Cooling air for the drone's motors enters through a foam filter in the flat underside of the body. We need the part that keeps the foam in place and lets the air through.

Take the filter's centre on that underside as datum. The foam is 64 × 36 × 8 mm, lies flush with the underside and sits in a recess of 65 × 37 mm. On the long axis, 39 mm to either side of the centre, the body has a boss with a pilot hole for a 2.9 mm thread-forming screw. A battery strap passes about 19 mm below the underside.

The only loads are the foam's weight and vibration. Spray mist, dust and rinsing water reach it, and the foam is changed during the season. We need 10,000 a year.

The foam needs support across its whole face but as much open area as possible. A flat plate with slots does both, and in PC-ABS it moulds in a plain two-part tool.

The plate is 88 × 44 × 2 mm. It overlaps the recess by 3.5 mm along each long side and reaches past the bosses at the ends. Seven slots, 5 × 30 mm at 8.5 mm pitch, leave bars at least 3.5 mm wide under the foam. At their narrow face they open about 980 mm², some 42 per cent of the filter. The slots end 3 mm inside the foam's edge, so the foam rests on a closed border.

Two 3.4 mm holes at ±39 mm take the screws, so the foam is changed with one short screwdriver, once the battery is out. Outer edge and slots have 3 degrees of draft. At 2 mm thick, the plate and its screw heads stay well clear of the strap.

The model, in build123d:

```python
"""Filter grille. The origin is the brief's datum, but Z points down: z = 0 lies against the body's underside and the foam."""

from math import radians, sin, tan
from build123d import *

CLEAR_M3 = 3.4
FILTER_L = 36
FILTER_SCREW_X = 39


def upright(x=0, y=0):
    return Plane((x, y, 0))


def rect(x0, x1, y0, y1, r=0):
    return [(x0, y0, r), (x1, y0, r), (x1, y1, r), (x0, y1, r)]


def centred(w, h, r=0, x=0, y=0):
    return rect(x - w / 2, x + w / 2, y - h / 2, y + h / 2, r)


def inset(points, by):
    """The polygon moved inward; its corner radii follow."""
    ring = [Vector(p[0], p[1]) for p in points]
    sense = 1 if sum(a.cross(b).Z for a, b in zip(ring, ring[1:] + ring[:1])) > 0 else -1
    moved = []
    for k, (_, _, *r) in enumerate(points):
        a, b = (ring[k] - ring[k - 1]).normalized(), (ring[(k + 1) % len(ring)] - ring[k]).normalized()
        p = ring[k] + Vector(-a.Y - b.Y, a.X + b.X) * (sense * by / (1 + a.dot(b)))
        convex = 1 if sense * a.cross(b).Z > 0 else -1
        moved.append((p.X, p.Y, max(r[0] - convex * by, 0.2) if r and r[0] else 0))
    return moved


def outline(points, plane=Plane.XY):
    """A polygon of (x, y) or (x, y, corner radius)."""
    corners, edges, ends = [Vector(p[0], p[1]) for p in points], [], []
    for k, (_, _, *r) in enumerate(points):
        p = corners[k]
        a, b = (corners[k - 1] - p).normalized(), (corners[(k + 1) % len(corners)] - p).normalized()
        half, radius = radians(a.get_angle(b)) / 2, sum(r)
        ends.append((p + a * (radius / tan(half)), p + b * (radius / tan(half))))
        if radius:
            edges.append(Edge.make_three_point_arc(ends[k][0], p + (a + b).normalized() * (radius / sin(half) - radius), ends[k][1]))
    edges += [Edge.make_line(ends[k - 1][1], ends[k][0]) for k in range(len(ends))]
    with BuildSketch(plane) as sketch:
        make_face(edges)
    return sketch.sketch


def pattern(tool, planes, mode):
    """Adds or cuts the tool on one plane, or on each of a list."""
    with Locations(*(planes if isinstance(planes, list) else [planes])):
        add(tool, mode=mode)


def prism(points, z0, z1, plane=Plane.XY, draft=0, mode=Mode.ADD):
    """The polygon from z0 to z1, narrowing toward z1 by the draft."""
    with BuildPart() as tool:
        if draft:
            far = inset(points, abs(z1 - z0) * tan(radians(draft)))
            loft([outline(points, Plane.XY.offset(z0)), outline(far, Plane.XY.offset(z1))], ruled=True)
        else:
            extrude(outline(points, Plane.XY.offset(z0)), z1 - z0, dir=(0, 0, 1))
    pattern(tool.part, plane, mode)


def pocket(points, z0, z1, plane=Plane.XY, draft=0):
    prism(points, z0, z1, plane, draft, Mode.SUBTRACT)


def turned(profile, plane=Plane.XY, mode=Mode.ADD):
    """A profile of (diameter, height) or (diameter, height, radius), revolved about the plane's normal."""
    with BuildPart() as tool:
        revolve(outline([(d / 2, z, *r) for d, z, *r in profile], Plane.XZ), Axis.Z)
    pattern(tool.part, plane, mode)


def boss(d, z0, z1, plane=Plane.XY, draft=0, mode=Mode.ADD):
    """A round of diameter d at z0, narrowing toward z1 by the draft."""
    turned([(0, z0), (d, z0), (d - 2 * abs(z1 - z0) * tan(radians(draft)), z1), (0, z1)], plane, mode)


def bore(d, z0, z1, plane=Plane.XY, draft=0):
    boss(d, z0, z1, plane, draft, Mode.SUBTRACT)


with BuildPart() as part:
    prism(centred(2 * FILTER_SCREW_X + 10, FILTER_L + 8, 5), 0, 2, draft=3)
    pocket(centred(5, FILTER_L - 6, 2), 2, 0, [upright(8.5 * k) for k in range(-3, 4)], 3)
    for side in (-1, 1):
        bore(CLEAR_M3, 0, 2, upright(side * FILTER_SCREW_X))

result = part.part
```
